On a welding turntable, a spring-loaded copper contact presses on the back of the turning plate. This part holds the contact's guide and the terminal for the return cable. Dimensions are from the turning axis, and in height from the tilt axis, with the table level.

- Support: a vertical cradle face 89 mm behind the axis, flat from height 0 to 25, with two M8 threads 30 apart at height 12.5.
- Contact guide: 237 behind, pressed into a 20 mm hole, its shoulder resting at height 43.
- Terminal: 160 behind, in two insulators with 20 mm spigots, 2.5 long, entering from above and below.
- Load: 77 N downward at the guide. The contact has only 4 mm of travel, so sag matters.
- The plate's back is at height 102.
- Spatter and dust; 300 a year.

Sag decides the thickness. The guide stands 142 mm out from the bracket's upright leg. In 6 mm steel, 60 mm wide, 77 N bends the arm by about 0.3 mm, and the fold and the leg above the screws add about 0.2 mm. In 3 mm this sag of 0.5 mm would be eight times as much, the contact's whole travel. Stress is low, about 45 MPa beside the screw holes, so S235 is enough.

The thickness suits the terminal too: two 2.5 mm spigots fit inside 6 mm without touching.

One laser-cut strip with one fold makes the whole part. A short leg lies on the cradle's face and takes the two M8 screws through 9 mm holes. The long leg runs out level, with its top at 43 mm, and ends 22 mm beyond the guide. Both 20 mm seats are reamed, since the guide is a press fit. The outer corners are rounded to 10 mm.

CAD program (build123d, mm):

```python
"""Brush bracket. An angle: one leg lies on the cradle's rear apron, the other runs out under the table's rim."""

from build123d import *

SHEET = 6  # thickness
SHEET_R = 7.5  # inside bend radius
CHANNEL_W = 178
CHANNEL_TOP = 43
APRON_Y = CHANNEL_W / 2
APRON_SCREW_Z = 12.5
BRUSH_X, BRUSH_Y, TERMINAL_Y = 0, 237, 160  # contact guide and terminal, from the turning axis; y points to the rear
BRACKET_W, BRACKET_SCREWS, BRACKET_NOSE = 60, 30, 22
GUIDE_D = 20
CLEAR = {3: 3.4, 4: 4.5, 5: 5.5, 6: 6.6, 8: 9, 10: 11}
DOWN = (Align.CENTER, Align.CENTER, Align.MAX)


def channel_section(width, depth, t, r, plane):
    """A folded U: its back lies on the plane's x axis, its legs rise to depth."""
    with BuildSketch(plane) as sketch:
        RectangleRounded(width, 2 * (depth + r + t), r + t, align=(Align.CENTER, Align.MIN))
        with Locations((0, t)):
            RectangleRounded(width - 2 * t, 2 * (depth + r), r, align=(Align.CENTER, Align.MIN), mode=Mode.SUBTRACT)
        Rectangle(width, depth, align=(Align.CENTER, Align.MIN), mode=Mode.INTERSECT)
    return sketch.sketch


def drilled(d, depth):
    Cylinder(d / 2, depth, align=DOWN, mode=Mode.SUBTRACT)


BRACKET_HOLES = (BRUSH_X - BRACKET_SCREWS / 2, BRUSH_X + BRACKET_SCREWS / 2)
BRACKET_END, BRACKET_R = BRUSH_Y + BRACKET_NOSE, 10

reach = BRACKET_END - APRON_Y
edge = Plane((BRUSH_X - BRACKET_W / 2, BRACKET_END, CHANNEL_TOP), x_dir=(0, -1, 0), z_dir=(1, 0, 0))
with BuildPart() as bracket:
    extrude(channel_section(2 * reach, CHANNEL_TOP, SHEET, SHEET_R, edge), BRACKET_W)
    split(bisect_by=Plane.XZ.offset(-BRACKET_END))
    fillet(bracket.edges().filter_by(Axis.Z).group_by(Axis.Y)[-1], BRACKET_R)
    with Locations((BRUSH_X, BRUSH_Y, CHANNEL_TOP), (BRUSH_X, TERMINAL_Y, CHANNEL_TOP)):
        drilled(GUIDE_D, SHEET)
    with Locations(*[Plane((x, APRON_Y + SHEET, APRON_SCREW_Z), z_dir=(0, 1, 0)).location for x in BRACKET_HOLES]):
        drilled(CLEAR[8], SHEET)

result = bracket.part
```
